A brake pedal pushes a booster's rod through a ball, and this piece carries that ball. Measure from the outer face of the lock nut on the rod.

- The rod has an M8 x 1.25 thread that stands 9.2 mm out of the nut.
- The pedal's socket takes a ball of 13.5 mm, centred 33 mm from the nut, and swings 15 degrees to either side.
- The ball's position must be adjustable by at least 1 mm each way, then locked by the nut. A fitter holds the rod with pliers and turns this piece with a spanner.
- The greatest push is 2,000 N.
- It works on the cabin side of the firewall, where the air can be damp.
- We need 300,000 a year.

At 300,000 a year I cold-head the blank with its hexagon in 23MnB4 bolt steel. A heading die can't let go of a neck between two thicker ends, so the taper, the neck and the back of the ball are turned afterwards. Then I drill and tap the piece and plate it with zinc. Heading favours a plain round body, so the shank has the ball's own 13.5 mm diameter.

The ball must swing, so behind it the shank tapers to an 8 mm neck. That is the weakest section: 2,000 N on 50 mm² is 40 MPa. 2 mm fillets ease both ends of the neck.

The M8 thread is 11 mm deep. With 9.2 mm of rod in it, the piece can go 1.8 mm further on, and backing off as far still leaves 7.4 mm engaged. The core drill ends at about 15.5 mm, before the taper starts at 17 mm, so the bore never meets the thinner part. The first 9 mm are a hexagon of 14 mm across flats for the spanner, next to the lock nut where the fitter works anyway.

CAD program (CadQuery, mm):

```python
"""Ball end."""

import math
import cadquery as cq

ROD_D = 8
BALL_END_AF, BALL_END_HEX, BALL_END_L, BALL_END_D, BALL_END_TAP, BALL_END_NECK = 14, 9, 40, 13.5, 11, (8, 17, 22)


def turned(points):
    """A solid turned about Z from a half section through (radius, z)."""
    return cq.Workplane("XZ").polyline(points).close().revolve(360, (0, 0, 0), (0, 1, 0))


def drill(d, depth, point=118):
    """The room that a drill leaves."""
    tip = depth + d / 2 / math.tan(math.radians(point / 2))
    return turned([(0, 0), (d / 2, 0), (d / 2, depth), (0, tip)])


centre, r = BALL_END_L - BALL_END_D / 2, BALL_END_D / 2
neck, cone, waist = BALL_END_NECK

end = (
    turned([(0, 0), (r, 0), (r, cone), (neck / 2, waist), (neck / 2, centre), (0, centre)])
    .union(cq.Workplane("XY", origin=(0, 0, centre)).sphere(r))
    .edges("%CIRCLE")
    .filter(lambda e: abs(e.radius() - neck / 2) < 0.01)
    .fillet(2)
)
hexagon = cq.Workplane("XY").polygon(6, BALL_END_AF / math.cos(math.pi / 6)).extrude(BALL_END_HEX)

result = (
    end.union(hexagon)
    .cut(cq.Workplane("XY").circle(ROD_D / 2).extrude(BALL_END_TAP))
    .cut(drill(6.8, BALL_END_TAP + 2.5))
)
```
